One beam a year is needed for the swinging arm that carries a planting robot's furrow tool.

All distances run forward from the arm's pivot axis, with the beam level:
- The pivot block is a 16 mm square steel bar, whose front face is at 8 mm.
- An actuator holds the arm at 146 mm, through two plates welded to the beam's sides with their inner faces 25 mm apart.
- Two steel cheeks, also 25 mm apart inside, run forward from 208 mm and carry the tool.
- A fixed seed tube comes down between the cheeks. Its back is at 252 mm, and the beam must stop short of it.
- A snag pulls the tool's point back with 110 N. With the arm fully down, the point lies 98 mm below the beam's axis at the actuator.
- A coverer hangs below at 85 mm; all is welded. Soil, damp and stones.

The largest bending moment is at the actuator: 110 N × 98 mm = 10.8 N m. From there it falls to nothing at the pivot.

The plates and cheeks fix the width at 25 mm and need flat sides to weld to, so I take rectangular tube, 25 × 15 × 1.5 mm in S235. Laid flat, it has a section modulus of about 475 mm³, which gives 23 MPa, a tenth of yield. No hole is drilled in it, so that holds along the whole beam.

It is sawn square to 230 mm. That runs from the pivot block's face to 238 mm, which gives the cheeks 30 mm of overlap for their welds and leaves 14 mm to the seed tube. Paint after welding protects the outside. It doesn't reach the inside: through an open front end soil and damp would get in, and with the arm raised the water would run back to the pivot block and stay there on bare steel. So a 3 mm steel plate of 21.5 × 11.5 mm, its corners rounded to 1.5 mm, is set 2 mm into the front end and welded all round, before the cheeks stand in the torch's way. The joint at the pivot block is welded all round too. The model draws the plate out to the tube's walls, since the weld closes the gap.

The model, in FreeCAD:

```python
"""Opener beam: x = 0 is its front end, x runs back toward the pivot, and z is up.

ARM_Y (the pivot axis) and BEAM_FRONT (the front end) are measured rearward from the robot's wheel axle.
"""

import FreeCAD as App
import Part
from FreeCAD import Vector

TUBE_WALL = 1.5
BEAM = (25, 15)
BEAM_R = 3
ARM_Y = 290
BEAM_FRONT = 52
ARM_BOSS = 16
PLUG_T, PLUG_SUNK = 3, 2  # sunk to leave room for its weld


def rounded_bar(x0, x1, width, height, radius):
    bar = Part.makeBox(x1 - x0, width, height, Vector(x0, -width / 2, -height / 2))
    long_edges = [e for e in bar.Edges if e.BoundBox.XLength > 1]
    return bar.makeFillet(radius, long_edges)


def bore(x0, x1):
    return rounded_bar(x0, x1, BEAM[0] - 2 * TUBE_WALL, BEAM[1] - 2 * TUBE_WALL, BEAM_R - TUBE_WALL)


BEAM_L = ARM_Y - ARM_BOSS / 2 - BEAM_FRONT

beam = rounded_bar(0, BEAM_L, *BEAM, BEAM_R)
# the plug that keeps soil and damp out: cut 0.5 smaller each way, drawn out to the walls as welded;
# it is what stays between the two bores
beam = beam.cut(bore(0, PLUG_SUNK))
beam = beam.cut(bore(PLUG_SUNK + PLUG_T, BEAM_L))

result = beam
Part.show(result)
```
